Between the two rear posts of a purge station's welded frame, whose inner faces are 310.7 mm either side of centre, a bottom rail has to tie the corners and help to carry the castors. Its underside is 80 mm above the floor, on foot plates that reach in to 223.8 mm from centre and hold a castor at 254 mm, 230 mm behind centre, whose wheel trails by 22 mm in any direction, each castor taking up to 486 N when the loaded 99 kg station rocks onto two wheels. A utility panel lies against the rear face, 313.8 mm behind centre, with M5 screws at 0 and ±200 mm and 99 mm high, and a base pan lies underneath with M4 screws at ±150 mm, 294.7 mm behind centre; we build 30 stations a year with one such rail each.

A castor's wheel stands at most 79 mm from the end of the sill, so it bends it little. If the sill took one wheel's whole load, 486 x 79 = 38,400 N mm over a modulus of 3,180 mm³ would be 12 MPa. The wheel also stands up to 87 mm in front of the sill's axis and would twist it: 486 x 87 = 42,300 N mm over 2 x 36.1² x 2 = 5,210 mm³ is 8 MPa of shear. Together that is 18 MPa, against a yield of 235 MPa. Square S235 tube, 38.1 mm with a 2 mm wall, has ample strength and gives flat faces for panel, pan and foot plates.

It is sawn square to 621.4 mm and welded between the posts, which closes both ends. A 3 mm hole in the underside lets the heated air out, because the other holes do not exist yet at that stage.

Those are drilled in the finished frame, so that weld shrinkage cannot shift them against the sheets: three of 7 mm at the rear for M5 rivet nuts and two of 6 mm below for M4. Rivet nuts are needed because the tube is closed and its wall too thin for a thread. Chamfers sink their heads.

The model, in build123d:

```python
"""Rear sill. The solid lies along z, from its end at the left rear post (z = 0) to the right one; the origin is on the tube's axis, x points
to the station's rear and y up. The places listed below are measured from the station's centre and the floor, with x to the right, y to the rear and z up."""

from math import cos, radians, sin, tan
from build123d import *

X, Y, Z = Vector(1, 0, 0), Vector(0, 1, 0), Vector(0, 0, 1)
HERE = Location()
CUT = Mode.SUBTRACT
BOTH = (-1, 1)


def seat(point, out, across=None):
    """A place whose z points out of a face."""
    return Plane(point, x_dir=across if across is not None else (Y if abs(Vector(out).X) > 0.9 else X), z_dir=out).location


def seats(points, out, on=HERE):
    return [on * seat(p, out) for p in points]


SHEET = 1.21
ALU = 2.28
LIGHT = 1.52
SLAB = 9.53
TUBE, SMALL_TUBE, TUBE_WALL, TUBE_R = 38.1, 25.4, 2, 3
WIDE = {4: 5.3, 5: 6.5}  # clearance where a sheet meets the welded frame or a stack of fittings
WIDTH = 700
DEPTH = 630
BOTTOM_Z = 80
SEAM_Z = 745.5
KNEE_Z = 772
DECK_Z = 880
SIDE_X, FRONT_Y = WIDTH / 2, -DEPTH / 2
SLOPE = 47
WALL_Y = 195
WALL_BACK = WALL_Y + ALU
CAP_SEAM_Z = 1348
FRAME_X, FRAME_Y, FRAME_TOP = SIDE_X - SHEET, DEPTH / 2 - SHEET, DECK_Z - ALU
POST_X, POST_Y = FRAME_X - TUBE / 2, FRAME_Y - TUBE / 2
INNER_X, INNER_Y = FRAME_X - TUBE, FRAME_Y - TUBE
SILL_Z, RAIL_Z, HEADER_Z = BOTTOM_Z + TUBE / 2, FRAME_TOP - TUBE / 2, 919
LOW_MITRE, HIGH_MITRE = (90 - SLOPE) / 2, SLOPE / 2
KNEE_FOOT_Z = KNEE_Z - 2 - TUBE / 2 * tan(radians(LOW_MITRE))
KNEE_LENGTH = (RAIL_Z - KNEE_FOOT_Z) / sin(radians(SLOPE))
KNEE_HEAD_Y = -POST_Y + KNEE_LENGTH * cos(radians(SLOPE))
CONSOLE_RAIL_Y, VENT_X = -200.3, -180
FOOT_PLATE_Z = BOTTOM_Z - SLAB
POST_SLEEVE_D = 12.7
UP_SLOPE = Vector(0, cos(radians(SLOPE)), sin(radians(SLOPE)))
CORNERS = [(-1, -1), (1, -1), (-1, 1), (1, 1)]
FRONT_POST_AT = {s: Pos(s * POST_X, -POST_Y, BOTTOM_Z) for s in BOTH}
REAR_POST_AT = {s: Pos(s * POST_X, POST_Y, BOTTOM_Z) for s in BOTH}
KNEES = seats([(s * POST_X, -POST_Y, KNEE_FOOT_Z) for s in BOTH], UP_SLOPE)
SIDE_SILL_AT = {s: seat((s * POST_X, -INNER_Y, SILL_Z), Y) for s in BOTH}
DECK_RAIL_AT = {s: seat((s * POST_X, KNEE_HEAD_Y, RAIL_Z), Y) for s in BOTH}
FRONT_SILL_AT, REAR_SILL_AT, SEAM_RAIL_AT, CONSOLE_RAIL_AT, WALL_RAIL_AT, HEADER_AT, TOP_RAIL_AT = RAILS_ACROSS = seats(
    [(-INNER_X, y, z) for y, z in [(-POST_Y, SILL_Z), (POST_Y, SILL_Z), (-POST_Y, SEAM_Z), (CONSOLE_RAIL_Y, FRAME_TOP - SMALL_TUBE / 2),
                                   (WALL_Y - TUBE / 2, RAIL_Z), (POST_Y, HEADER_Z), (POST_Y, CAP_SEAM_Z)]], X)
FOOT_X = 333
FOOT_Y = 265
FOOT_THREAD = 12
FOOT_NUTS = seats([(i * FOOT_X, k * FOOT_Y, FOOT_PLATE_Z) for i, k in CORNERS], -Z)
SEAM_ROW, POST_ROW, SEAM_OFFSET = (-321, -111, 111, 321), (160, 410, 660), 10
FRONT_TOP_SCREWS = seats([(x, FRONT_Y, SEAM_Z - SEAM_OFFSET) for x in SEAM_ROW], -Y)
FRONT_SCREWS = FRONT_TOP_SCREWS + seats([(s * POST_X, FRONT_Y, z) for s in BOTH for z in POST_ROW] + [(x, FRONT_Y, SILL_Z) for x in (-200, 0, 200)], -Y)
LIP_SCREWS = seats([(x, FRONT_Y, SEAM_Z + SEAM_OFFSET) for x in SEAM_ROW], -Y)
CONSOLE_SCREWS = seats([(x, -202.5, FRAME_TOP + SHEET) for x in (-318, -158, 158, 318)], Z)
DECK_SCREWS = seats([(s * x, y, DECK_Z) for s in BOTH for x, y in ((327, -154), (327, -84), (262, WALL_Y - TUBE / 2))], Z)
SIDE_PATTERN = [(k * POST_Y, z) for k in BOTH for z in POST_ROW] + [(y, SILL_Z) for y in (-180, 0, 180)] + [(y, RAIL_Z) for y in (-170, 40, 250)]
SIDE_SCREWS = [seat((s * (FRAME_X + LIGHT), y, z), X * s) for s in BOTH for y, z in SIDE_PATTERN]
WING_SCREWS = [seat((s * SIDE_X, POST_Y, z), X * s) for s in BOTH for z in (910, 1110, 1350)]
WING_BOLTS = seats([(s * POST_X, y, FRAME_TOP - TUBE_WALL) for s in BOTH for y in (-10, 85)], -Z)
WING_NUTS = [p * Pos(Z=-TUBE_WALL - ALU - SHEET) * Rot(X=180) for p in WING_BOLTS]
WALL_SPACERS = seats([(x, WALL_BACK, RAIL_Z) for x in (-240, 0, 240)], Y)
CAP_SCREWS = seats([(x, DEPTH / 2, CAP_SEAM_Z + SEAM_OFFSET) for x in SEAM_ROW], Y)
REAR_SCREWS = seats([(x, FRAME_Y + LIGHT, z) for z in (HEADER_Z, CAP_SEAM_Z - SEAM_OFFSET) for x in SEAM_ROW] + [(s * POST_X, FRAME_Y + LIGHT, 1130) for s in BOTH], Y)
UTILITY_SCREWS = seats([(x, DEPTH / 2, SILL_Z) for x in (-200, 0, 200)] + [(s * POST_X, DEPTH / 2, 205) for s in BOTH], Y)
PAN_SCREWS = seats([(i * x, k * y, BOTTOM_Z - LIGHT) for x, y in ((150, POST_Y), (POST_X, 90)) for i, k in CORNERS], -Z)
ARM_Z = 1240
LUG_R = 22
CLEVIS_BACK = 32
ARM_BRACKET_AT = Pos(FRAME_X + CLEVIS_BACK, POST_Y, ARM_Z)
ARM_BOLTS = seats([(-LUG_R, 0, s * 76) for s in BOTH], X, ARM_BRACKET_AT)
ARM_NUTS = [p * Pos(Z=LUG_R - CLEVIS_BACK - TUBE - 1.6) * Rot(X=180) for p in ARM_BOLTS]
DOOR_Z = 565
JAMB_Z1 = HEADER_Z - TUBE / 2
LEAF_T = 5
HINGES = [Pos(-INNER_X + 1, FRAME_Y + LEAF_T, DOOR_Z + s * 230) for s in BOTH]
HINGE_POST_SCREWS = [q for p in HINGES for q in seats([(-16, 0, s * 15) for s in BOTH], Y, p)]
DOOR_SWITCH_AT = seat((240, 283.5, JAMB_Z1), -Z)
DOOR_SWITCH_H = 30
DOOR_SWITCH_SCREWS = seats([(s * 11, 0, DOOR_SWITCH_H) for s in BOTH], Z, DOOR_SWITCH_AT)
PANEL_Y = -15
PANEL_X = INNER_X - ALU
GAS = seat((-PANEL_X, PANEL_Y, 0), X, Y)
ELECTRIC = seat((PANEL_X, PANEL_Y, 0), -X, -Y)
PANEL_SCREWS = [on * Pos(s * 135, z, shelf) for on in (GAS, ELECTRIC) for s in BOTH for z, shelf in ((SILL_Z, 0), (RAIL_Z, LIGHT))]


def rod(d, z0, z1, mode=Mode.ADD, at=HERE):
    with Locations(at * Pos(Z=(z0 + z1) / 2)):
        Cylinder(d / 2, abs(z1 - z0), mode=mode)


def outline(corners):
    """A sketch through corners (u, v) or (u, v, radius)."""
    with BuildSketch(mode=Mode.PRIVATE) as sketch:
        Polygon(*[c[:2] for c in corners], align=None)
        for c in corners:
            if len(c) > 2 and c[2]:
                fillet(sketch.vertices().sort_by_distance((c[0], c[1], 0))[0], c[2])
    return sketch.sketch


def oblong(x0, x1, y0, y1, r=0):
    return outline([(x0, y0, r), (x1, y0, r), (x1, y1, r), (x0, y1, r)])


def centred(w, h, r=0):
    return oblong(-w / 2, w / 2, -h / 2, h / 2, r)


def prism(sketch, z0, z1, mode=Mode.ADD, at=HERE):
    extrude(at * Pos(Z=min(z0, z1)) * sketch, abs(z1 - z0), dir=Plane(at).z_dir, mode=mode)


def turned(profile, mode=Mode.ADD, at=HERE):
    """Revolves (radius, z) corners about z."""
    revolve(at * Plane.XZ.location * outline(profile), Axis(at.position, Plane(at).z_dir), mode=mode)


def tube(length, size=TUBE, mitres=(0, 0)):
    """Square tube along z; a mitre shortens its +y side."""
    start, end = (size * tan(radians(m)) for m in mitres)
    prism(centred(size, size, TUBE_R), -size, length + size)
    prism(centred(size - 2 * TUBE_WALL, size - 2 * TUBE_WALL, TUBE_R - TUBE_WALL), -size, length + size, CUT)
    prism(outline([(-size, -start), (size, start), (size, length - end), (-size, length + end)]), -size, size, Mode.INTERSECT, Plane.YZ.location)


RIVET_NUT_WALL = 1
RIVET_NUT_HEAD = 1.3
FRAME_SCREWS = {
    4: CONSOLE_SCREWS + DECK_SCREWS + PAN_SCREWS + WALL_SPACERS + [p * Pos(Z=-DOOR_SWITCH_H) for p in DOOR_SWITCH_SCREWS],
    5: FRONT_SCREWS + LIP_SCREWS + SIDE_SCREWS + WING_SCREWS + CAP_SCREWS + REAR_SCREWS + UTILITY_SCREWS + PANEL_SCREWS + HINGE_POST_SCREWS}
KEY_HOLES = [p * Pos(Z=TUBE - TUBE_WALL) for p in WING_BOLTS]  # let the wings' screws and their key into the rail
WELD_VENTS = seats([(VENT_X, p.position.Y, p.position.Z - TUBE / 2) for p in RAILS_ACROSS], -Z)
TUBE_HOLES = [(ARM_BOLTS + ARM_NUTS, POST_SLEEVE_D + 0.1, 1.5), (FOOT_NUTS, FOOT_THREAD + 2, 0), (KEY_HOLES, 12, 0), (WELD_VENTS, 3, 0)]
FRAME_HOLES = [*[(screws, d + 2 * RIVET_NUT_WALL, RIVET_NUT_HEAD) for d, screws in FRAME_SCREWS.items()], (WING_NUTS, WIDE[5], 0)]
MEMBERS = {  # place, length, size, mitres
    **{f"{side} {name}": member for side, s in (("Left", -1), ("Right", 1)) for name, member in (
        ("front post", (FRONT_POST_AT[s], KNEE_FOOT_Z - BOTTOM_Z, TUBE, (0, LOW_MITRE))),
        ("rear post", (REAR_POST_AT[s], CAP_SEAM_Z + TUBE / 2 - BOTTOM_Z, TUBE, (0, 0))),
        ("sill", (SIDE_SILL_AT[s], 2 * INNER_Y, TUBE, (0, 0))),
        ("deck rail", (DECK_RAIL_AT[s], INNER_Y - KNEE_HEAD_Y, TUBE, (HIGH_MITRE, 0))))},
    **{name: (home, 2 * INNER_X, TUBE, (0, 0)) for name, home in (
        ("Front sill", FRONT_SILL_AT), ("Rear sill", REAR_SILL_AT), ("Seam rail", SEAM_RAIL_AT),
        ("Wall rail", WALL_RAIL_AT), ("Header rail", HEADER_AT), ("Top rail", TOP_RAIL_AT))},
    "Console rail": (CONSOLE_RAIL_AT, 2 * INNER_X, SMALL_TUBE, (0, 0)),
    "Knee": (KNEES[0], KNEE_LENGTH, TUBE, (LOW_MITRE, HIGH_MITRE)),
}


def on_wall(name, places):
    """Where the axes of these fasteners meet a member's wall, seen from the member."""
    home, length, size, _ = MEMBERS[name]
    for place in (home.inverse() * p for p in places):
        at, out = place.position, place.z_axis.direction
        above = at.dot(out) - size / 2
        if abs(out.Z) < 0.01 and 0 < at.Z < length and abs(at.dot(out.cross(Z))) < size / 2 and -0.01 < above < 12:
            yield place * Pos(Z=-above)


name = "Rear sill"

with BuildPart() as part:
    tube(*MEMBERS[name][1:])
    for places, d, chamfered in TUBE_HOLES + FRAME_HOLES:
        for p in on_wall(name, places):
            rod(d, -TUBE_WALL, 0, CUT, p)
            if chamfered:
                turned([(0, 0), (d / 2 + chamfered, 0), (d / 2, -chamfered), (0, -chamfered)], CUT, p)

result = part.part
```
